This part carries a one-unit cable duct in a 19-inch rack and closes its back; no cords pass through it. We need 20,000 a year.

Datum: the middle of its front face. Rack screws, M6, sit on 465.1 x 31.75 mm. EIA-310 sets 482.6 x 43.65 mm outside and 450 mm between the rails.

Two rows of plastic fingers push on from the front. Each row grips a level edge in a groove 2.28 mm wide, narrowed by sprung bumps to 1.96. The grooves' outer faces are 17.75 mm above and below the datum, and their floors 24.08 mm in front. Ten fingers a row stand every 44.45 mm, the first 22.225 mm off centre. Each row is two strips: seen from the front, three fingers at the left and seven at the right in the top row, and reversed below.

Two webs cross the groove at each finger, from a tab outside it to the lips inside, 5.85 to 9.75 mm either side of its middle and 12 mm deep. At three fingers they are 5 mm deep, and a barb 8 x 3 x 0.6 mm enters from outside, its catch 10 mm in front of the datum. Seen from the front, these are 155.6 and 22.2 mm left and 155.6 right in the top row, and reversed below.

Cords weigh 50 N, 60 mm out. Fingertips, 99 mm out, may drop 1 mm from this part's twist. Dry rooms.

The grooves want two level edges, so I bend one steel sheet into a channel with flanges 24 mm deep, and leave its back closed. DC01 of 2 mm with 0.08 mm of powder a side makes 2.16 mm, which the bumps clamp.

Twist does not confirm the gauge. The web slots cut through the flanges' outer half, so I count only the inner 11.5 mm; the shear centre then lies 4.3 mm behind the web's mid-plane. 50 N at 65.3 mm turns the channel 0.0144 rad at mid-length, 1.5 mm at the fingertips. Warping stiffness lowers it to 1.2 mm, so the part as drawn misses the 1 mm by 0.2 mm. Before it is made, the sheet must go to 2.5 mm, which gives 0.8 mm even with warping left out, and the grooves must open inward by 0.5 mm to take it.

At 20,000 a year a progressive die pierces, notches and bends it. Notches 2.5 mm wide free the flanges from the ears and run 1 mm past the start of the bend. The necks left are 27.5 mm high; they twist about their own middle, and half of 50 N x 61 mm gives 3 x 1,525 / (27.5 x 2²) = 42 MPa.

Web slots are 0.5 mm deeper than the webs and taper inward. Barb windows are 9 x 4 mm, 0.42 mm clear of the catch before coating, and 5.4 mm from the bend. The lower flange is the upper one turned over.

CAD program (FreeCAD, mm):

```python
"""Panel. Steel channel with two rack ears. Origin: the middle of its front face."""

import FreeCAD as App
import Part
from FreeCAD import Vector

PANEL_T = 2
COAT = 0.08
PITCH = 44.45  # of the fingers
PANEL_W, PANEL_H = 482.6, 43.65
SLOTS_X, SLOTS_Z = 465.1, 31.75
SLOT_L, SLOT_W = 12, 6.5
EAR_W, EAR_R = 18, 2.5
RELIEF_W, RELIEF_Z, PUNCH_R = 2.5, 13.75, 0.75
CHANNEL_H, FLANGE_D, BEND_R = 35.5, 24, 1
FLANGE_L = PANEL_W - 2 * (EAR_W + RELIEF_W)
BARB_W = 8
BARB_L = 3
SLACK, SIDE_PLAY = 0.5, 0.5  # from seat to catch, and beside a barb or web: room for coat, scatter and growth in heat
WINDOW_W, WINDOW_L = BARB_W + 2 * SIDE_PLAY, BARB_L + 1
STRIP_CATCH_Y = -10
LONG, SHORT = 7, 3  # fingers on a strip
SPINE_Y = -FLANGE_D - COAT
TAB_Y = -5.5
TAB_W = 19.5
TAB_TIP_W = 16.5
WEB_L, WEB_GAP, WEB_R = 12, 12.5, 0.4  # two webs tie each tab to the lips, through slots in the flange
LATCH_FIRST, LATCH_EVERY, LATCH_WEB_L = 1, 4, 5  # only these tabs of a strip have a barb; short webs leave them free to spring
STRIP_PLACES = {SHORT: -LONG * PITCH / 2, LONG: SHORT * PITCH / 2}
FLANGE_WINDOW_Y = STRIP_CATCH_Y - (SLACK - COAT) + WINDOW_L / 2
X, Y, Z = Vector(1, 0, 0), Vector(0, 1, 0), Vector(0, 0, 1)


def strip_tabs(fingers, middle=0):
    """Each tab's place along the row, and the length of its webs."""
    return [(middle + (n - (fingers - 1) / 2) * PITCH, LATCH_WEB_L if n % LATCH_EVERY == LATCH_FIRST else WEB_L) for n in range(fingers)]


def web_slot(x, web, side):
    """Corners of the flange's slot for one web of the tab at x, from left to right; it tapers with the tab."""
    depth, inner, outer = web + SLACK, WEB_GAP / 2 - WEB_R - SIDE_PLAY, TAB_W / 2 + SIDE_PLAY
    narrowing = (TAB_W - TAB_TIP_W) / 2 * depth / (TAB_Y - SPINE_Y)
    return [(x + side * u, v - FLANGE_D) for u, v in ((inner, 0), (inner, depth), (outer - narrowing, depth), (outer, 0))][::side]


def edges_along(shape, axis):
    """Straight edges parallel to the axis."""
    return [e for e in shape.Edges if isinstance(e.Curve, Part.Line) and e.Curve.Direction.cross(axis).Length < 1e-6]


def rounded(shape, radius, axis):
    """The shape with its edges along the axis filleted, save those at the rim of the flanges."""
    return shape.makeFillet(radius, [e for e in edges_along(shape, axis) if e.CenterOfMass.y > PUNCH_R - FLANGE_D])


def plate(width, height, x=0, z=0):
    """Plate as thick as the panel, with its middle at x, z."""
    return Part.makeBox(width, PANEL_T, height, Vector(x - width / 2, 0, z - height / 2))


def ear_slot(x, z):
    """Round-ended slot through an ear, with its middle at x, z."""
    r = SLOT_W / 2
    left, right = x - SLOT_L / 2 + r, x + SLOT_L / 2 - r
    a, b = Vector(left, 0, z - r), Vector(right, 0, z - r)
    c, d = Vector(right, 0, z + r), Vector(left, 0, z + r)
    outline = Part.Wire([
        Part.LineSegment(a, b).toShape(),
        Part.Arc(b, Vector(right + r, 0, z), c).toShape(),
        Part.LineSegment(c, d).toShape(),
        Part.Arc(d, Vector(left - r, 0, z), a).toShape(),
    ])
    return Part.Face(outline).extrude(Vector(0, PANEL_T, 0))


ROW_TABS = [tab for fingers, middle in STRIP_PLACES.items() for tab in strip_tabs(fingers, middle)]
FLANGE_WINDOWS = [x for x, web in ROW_TABS if web == LATCH_WEB_L]
FLANGE_SLOTS = [web_slot(x, web, side) for x, web in ROW_TABS for side in (-1, 1)]

# Ears
corner_signs = [(i, j) for i in (-1, 1) for j in (-1, 1)]
reliefs = [
    rounded(plate(RELIEF_W, PANEL_H, i * (FLANGE_L + RELIEF_W) / 2, j * (RELIEF_Z + PANEL_H / 2)), PUNCH_R, Y)
    for i, j in corner_signs
]
ear_slots = [ear_slot(i * SLOTS_X / 2, j * SLOTS_Z / 2) for i, j in corner_signs]
ears = plate(PANEL_W - EAR_W, CHANNEL_H).multiFuse(
    [rounded(plate(EAR_W, PANEL_H, i * (PANEL_W - EAR_W) / 2), EAR_R, Y) for i in (-1, 1)]
)
ears = ears.cut(reliefs).cut(plate(FLANGE_L, PANEL_H)).cut(ear_slots)

# Web and flanges
inside_h = CHANNEL_H - 2 * PANEL_T
inside = Part.makeBox(FLANGE_L, FLANGE_D, inside_h, Vector(-FLANGE_L / 2, -FLANGE_D, -inside_h / 2))
inside = rounded(inside, BEND_R, X)
channel = Part.makeBox(FLANGE_L, FLANGE_D + PANEL_T, CHANNEL_H, Vector(-FLANGE_L / 2, -FLANGE_D, -CHANNEL_H / 2))
channel = rounded(channel, BEND_R + PANEL_T, X).cut(inside)

# Under the tabs, windows for the barbs and slots for the webs; the lower flange is the upper one turned over
cuts = []
for corners in FLANGE_SLOTS:
    outline = Part.makePolygon([Vector(x, y, 0) for x, y in corners + corners[:1]])
    slot = Part.Face(outline).extrude(Vector(0, 0, CHANNEL_H))
    cuts.append(rounded(slot, PUNCH_R, Z))
for x in FLANGE_WINDOWS:
    window = Part.makeBox(WINDOW_W, WINDOW_L, CHANNEL_H, Vector(x - WINDOW_W / 2, FLANGE_WINDOW_Y - WINDOW_L / 2, 0))
    cuts.append(rounded(window, PUNCH_R, Z))
lower_cuts = [tool.rotated(Vector(0, 0, 0), Y, 180) for tool in cuts]

panel = channel.fuse(ears).cut(cuts).cut(lower_cuts).removeSplitter()
rim = [e for e in edges_along(panel, Z) if e.CenterOfMass.y < PUNCH_R - FLANGE_D]
panel = panel.makeFillet(PUNCH_R, rim)

result = panel
Part.show(result)
```
